Where a robot's upper arm is bolted to its shoulder, a groove stays open all round and must keep out dust and coolant mist (IP54). Its floor is 143 mm across. Its two side walls stand 5.5 mm apart once the screws are tight and reach 147 mm across; one wall belongs to each part, and nothing moves afterwards. Design the seal for it. It can be slipped over the floor from the open end before the two parts meet, and it should stay there by itself while a fitter lines up the screws. We build 3,000 arms a year.

Nothing turns here, so a plain endless ring squeezed between the walls is enough. A lip or a separate sliding ring would have no work to do. NBR stands coolant and oil, and compression moulding gives the whole ring in one piece.

The free height is 6.3 mm against a 5.5 mm groove. The flange screws therefore squeeze it by 0.8 mm, or 13 %, and it seals on both walls.

The free bore is 140.1 mm, 2 % under the 143 mm floor. That stretch holds the ring in place during assembly. The outside is 150 mm when free, so the ring stands proud of the 147 mm walls and has room to bulge outward when squeezed. All four corners have a 0.4 mm chamfer.

CAD program (CadQuery, mm):

```python
"""Large tube seal. At a tube's end. At its free size, drawn into the seat that stretches it and the two shoulders that squeeze it by an eighth."""

import cadquery as cq

LIP, RIM = 8, 2.5  # from the output face to the housing; the flange's bright rim in that gap
TUBE_SEAL_SQUEEZE, TUBE_SEAL_STRETCH = 0.8, 0.02

d, seal_r = 151, 71.5
r = d / 2

seal = (
    cq.Workplane("XY", origin=(0, 0, -TUBE_SEAL_SQUEEZE / 2))
    .circle(r - 0.5)
    .circle(seal_r * (1 - TUBE_SEAL_STRETCH))
    .extrude(LIP - RIM + TUBE_SEAL_SQUEEZE)
    .edges("%CIRCLE")
    .chamfer(0.4)
)

result = seal
```
